Battery packs drop through openings in the trailer's flat top deck, and rain stands on that deck. Please design the rim that keeps the water out of one opening.

Everything is centred on the opening. It measures 174 x 214 mm with R12 corners, in 2 mm aluminium sheet. The pack's body is 170 x 210. Its cap is 186 x 226, and the cap's seal comes down on a flat plane 8 mm above the deck. The pack weighs 9.1 kg; its weight rests on a dock below, but riders will knock it against the rim several times a day. Leave the deck without further holes. There is at least 40 mm of free deck all round. Two openings per trailer make 60 a year.

The rim needs a flat top at 8 mm and must take knocks from a 9 kg pack. A ring laser-cut from 8 mm 5052-H32 plate has both faces flat as bought, so nothing needs machining. A folded strip would have a joint to seal, and corners to form.

Its inside repeats the opening, 174 x 214 with R12, so the pack meets no step on its way in. The ring is 8 mm wide all round, 190 x 230 outside. The cap's edge lies 6 mm out from the opening, so the seal lands wholly on metal, with 2 mm to spare.

It is bonded to the deck. The ring offers some 62 cm² to the adhesive, and the deck gets no screw holes that could leak. Tumbling takes off the sharp laser edges before powder coating.

CAD program (FreeCAD, mm):

```python
"""Pack collar."""

import FreeCAD as App
import Part
from FreeCAD import Vector

PACK = (170, 210)
PACK_HOLE, COLLAR_H, COLLAR_WALL = (PACK[0] + 4, PACK[1] + 4, 12), 8, 8


def rounded_block(wide, long, corner, height):
    block = Part.makeBox(wide, long, height, Vector(-wide / 2, -long / 2, 0))
    upright = [e for e in block.Edges if abs(e.CenterOfMass.z - height / 2) < 1e-6]
    return block.makeFillet(corner, upright)


def make_pack_collar():
    # Bonded on the deck, it keeps the deck's water out of a pack's opening; the pack's cap seals on it
    wide, long, corner = PACK_HOLE
    collar = rounded_block(wide + 2 * COLLAR_WALL, long + 2 * COLLAR_WALL, corner + COLLAR_WALL, COLLAR_H)
    return collar.cut(rounded_block(wide, long, corner, COLLAR_H))


result = make_pack_collar()
Part.show(result)
```
